- Turns the drum of a hand grater, carries one end of it in the barrel, and comes off by hand for washing.
- Datum: the drum hub's outer face; distances outward along the axis.
- Barrel: end face at 4.9 mm, mouth 43.8 mm. The barrel is 77 mm long, and the drum's far collar faces its other end, 72.4 mm behind the datum. Total end float: 0.6 mm.
- Hub: 10.5 mm deep, bore 20.4 mm; two right-hand ridges, lead 8 mm, reach in to 17 mm diameter; they are 0.9 mm wide at the crest, and their flanks lean 30 degrees. Two opposite dogs stand 3 mm out, from radius 13.3 to 17 mm. Each ridge begins 1.2 mm deep, in line with a dog's driving face.
- Knob: spigot 7 mm, 7.8 mm long, held by a 9 x 0.8 mm washer and a screw head 6.6 mm wide and 2.9 mm high. The hand's force acts 16 mm out from the spigot's root.
- Cutting, clockwise seen from outside: about 1.15 N m, at no more than 30 N. Jam: 3 N m.
- Hot water, food contact. Yearly need: 100,000.

At 1.15 N m, a hand limited to 30 N needs a throw of at least 1150/30 = 38.3 mm. I take 46 mm, which brings the force down to 25 N. The part is one copolyester moulding, with two slides for the thread and flats where they meet.

A shoulder seats on the hub and sets the disc 5.2 mm out, which gives the 0.6 mm float. A 43.3 mm ring runs in the barrel's mouth. The threaded stub ends flush with the hub, so no bare thread collects cheese.

Cutting tightens the thread. Two ribs stand 4 degrees short of the dogs: the joint is already tight when they meet, and a jam then goes through them instead of wedging it.

The arm is 4.2 mm thick and 16.7 mm wide at its narrowest. A 65 N jam at the knob twists it with 1.7 N m, a little over 20 MPa in shear. The boss has a 7.3 mm hole, and a recess 4 mm deep that hides washer and screw.

The model, in CadQuery:

```python
"""Crank. x runs along the axis from the middle of the barrel, and outward is -x; the datum, the hub's outer face, lies at x = HUB_X."""

import math
import cadquery as cq

WALL = 2.4
EDGE = 0.8
FAR = 80  # beyond any piece
BARREL_X = 38.5
BORE_DRAFT = 0.6
END_GAP = 0.3
JOURNAL_R = 21.65
HUB_X = -33.6
HUB_L = 10.5
THREAD_R, THREAD_DEPTH, THREAD_PLAY, LEAD, CREST, FLANK = 10, 1.7, 0.2, 8, 0.9, 30  # right-handed, two starts
NUT_X = HUB_X + 1.2
STUB_ANGLE, STUB_L, RUN_IN = 270, HUB_L, 60  # the stub ends flush with the hub; each ridge rises over its first RUN_IN degrees
NIP = 4
THROW, CRANK_T, DISC_R, CRANK_TIP_R, FLANK_R = 46, 4.2, 24.5, 8.5, 120
BOSS_R, BOSS_L, RECESS_D, RECESS_L = 6.4, 11.5, 10.6, 4
SPIGOT_D = 7
KNOB_PLAY = 0.3
FACE_X = BARREL_X + END_GAP  # from the barrel's middle to the crank's disc, and to the drum's collar at the other end
SPIGOT_L = BOSS_L - RECESS_L + KNOB_PLAY
CRANK_ANGLE = 20.5
DRUM_ANGLE = 4


def tan(degrees):
    return math.tan(math.radians(degrees))


def turned(*outline):
    """A body of revolution about x, from (x, radius) corners."""
    return cq.Workplane("XZ").polyline(outline).close().revolve(360, (0, 0, 0), (1, 0, 0))


def coil(section, x, start, end):
    """section(angle), as (radius, along), lofted right-handed about the x axis. At angle 0 it lies toward +y at x."""
    steps = round((end - start) / 10)
    wires = []
    for angle in (start + (end - start) * k / steps for k in range(steps + 1)):
        c, s = math.cos(math.radians(angle)), math.sin(math.radians(angle))
        points = [cq.Vector(x + LEAD * angle / 360 + along, r * c, r * s) for r, along in section(angle)]
        wires.append(cq.Wire.makePolygon(points, close=True))
    return cq.Workplane(obj=cq.Solid.makeLoft(wires))


def ridge(root_r, height, run):
    """The section of a thread, run degrees from its beginning."""
    height *= 0.1 + 0.9 * math.sin(min(run / RUN_IN, 1) * math.pi / 2)
    foot = CREST / 2 + abs(height) * tan(FLANK)
    return (root_r, -foot), (root_r + height, -CREST / 2), (root_r + height, CREST / 2), (root_r, foot)


def dogs(root_x, tip_x, radii, thickness):
    """Two lugs that stand along x. Their driving faces lie in z = 0 at the hub's face."""
    face = [(x, (HUB_X - x) * tan(BORE_DRAFT)) for x in (root_x, tip_x)]
    dog = (
        cq.Workplane("XZ", origin=(0, radii[1], 0))
        .polyline([*face, (tip_x, 0.9 * thickness), (root_x, thickness)])
        .close()
        .extrude(radii[1] - radii[0])
    )
    return dog.union(dog.rotate((0, 0, 0), (1, 0, 0), 180))


def make_crank():
    """The arm points to -y."""
    outer, core_r = -FACE_X - CRANK_T, THREAD_R - THREAD_DEPTH
    big, small = DISC_R + FLANK_R, CRANK_TIP_R + FLANK_R
    along = (big ** 2 - small ** 2 + THROW ** 2) / (2 * THROW)
    centre, tip = cq.Vector(-along, math.sqrt(big ** 2 - along ** 2)), cq.Vector(-THROW, 0)
    on_disc, on_tip = centre.normalized() * DISC_R, tip + (centre - tip).normalized() * CRANK_TIP_R
    on_flank = centre + ((on_disc + on_tip) * 0.5 - centre).normalized() * FLANK_R
    seat_r, journal_end, stub_end = THREAD_R + THREAD_PLAY + WALL, HUB_X - 0.4, HUB_X + STUB_L
    seated = DRUM_ANGLE - CRANK_ANGLE

    mesh = CREST + (THREAD_DEPTH - THREAD_PLAY) * tan(FLANK) + 0.01  # the flanks bear as the shoulder seats
    thread = (
        coil(lambda a: ridge(core_r - 0.1, THREAD_DEPTH + 0.1, STUB_ANGLE - a), NUT_X + mesh, 0, STUB_ANGLE)
        .rotate((0, 0, 0), (1, 0, 0), seated)
        .intersect(cq.Workplane("XY").box(2 * FAR, 2 * core_r + 0.1, FAR))  # flats where the mould's slides meet
    )

    crank = (
        cq.Workplane("YZ", origin=(outer, 0, 0))
        .moveTo(on_tip.x, on_tip.y)
        .threePointArc((on_flank.x, on_flank.y), (on_disc.x, on_disc.y))
        .threePointArc((DISC_R, 0), (on_disc.x, -on_disc.y))
        .threePointArc((on_flank.x, -on_flank.y), (on_tip.x, -on_tip.y))
        .threePointArc((-THROW - CRANK_TIP_R, 0), (on_tip.x, on_tip.y))
        .close()
        .extrude(CRANK_T)
    )
    crank = crank.faces("<X").edges().fillet(1.8)
    crank = crank.faces(">X").edges().fillet(EDGE)

    # bearing ring, shoulder and threaded stub
    crank = crank.union(turned((-FACE_X, JOURNAL_R), (journal_end - 0.4, JOURNAL_R - 0.06), (journal_end, JOURNAL_R - 0.4), (journal_end, JOURNAL_R - 2), (-FACE_X, JOURNAL_R - 2.2)))
    crank = crank.union(turned((-FACE_X, 0), (-FACE_X, seat_r + 0.2), (HUB_X, seat_r), (HUB_X, core_r), (stub_end - 0.4, core_r), (stub_end, core_r - 0.4), (stub_end, 0)))
    inside = JOURNAL_R - 1
    crank = crank.edges(
        cq.selectors.BoxSelector((-FACE_X - 0.1, -inside, -inside), (-FACE_X + 0.1, inside, inside), boundingbox=True)
    ).fillet(EDGE)
    for a in (0, 180):
        crank = crank.union(thread.rotate((0, 0, 0), (1, 0, 0), a))
    crank = crank.union(
        dogs(-FACE_X, journal_end - 0.1, (seat_r - 0.5, JOURNAL_R - 1.2), -WALL)
        .rotate((0, 0, 0), (1, 0, 0), seated - NIP)
    )
    crank = crank.cut(turned((outer, 0), (outer, seat_r - WALL + 0.2), (HUB_X - WALL, seat_r - WALL), (HUB_X - WALL, core_r - 2.1), (stub_end - WALL, core_r - 2.3), (stub_end - WALL, 0)))

    boss_end = -FACE_X - BOSS_L
    boss = turned((outer + 2, 0), (outer + 2, CRANK_TIP_R - 0.3), (outer - 1.2, CRANK_TIP_R - 0.7), (outer - 3.2, BOSS_R + 0.2), (boss_end + 0.5, BOSS_R), (boss_end, BOSS_R - 0.5), (boss_end, 0))
    hole = (SPIGOT_D + KNOB_PLAY) / 2
    bore = turned((boss_end, 0), (boss_end, hole + SPIGOT_L * tan(BORE_DRAFT)), (-FACE_X - RECESS_L, hole), (-FACE_X - RECESS_L, RECESS_D / 2 - 0.15), (-FACE_X, RECESS_D / 2), (-FACE_X, 0))
    return crank.union(boss.translate((0, -THROW, 0))).cut(bore.translate((0, -THROW, 0)))


result = make_crank()
```
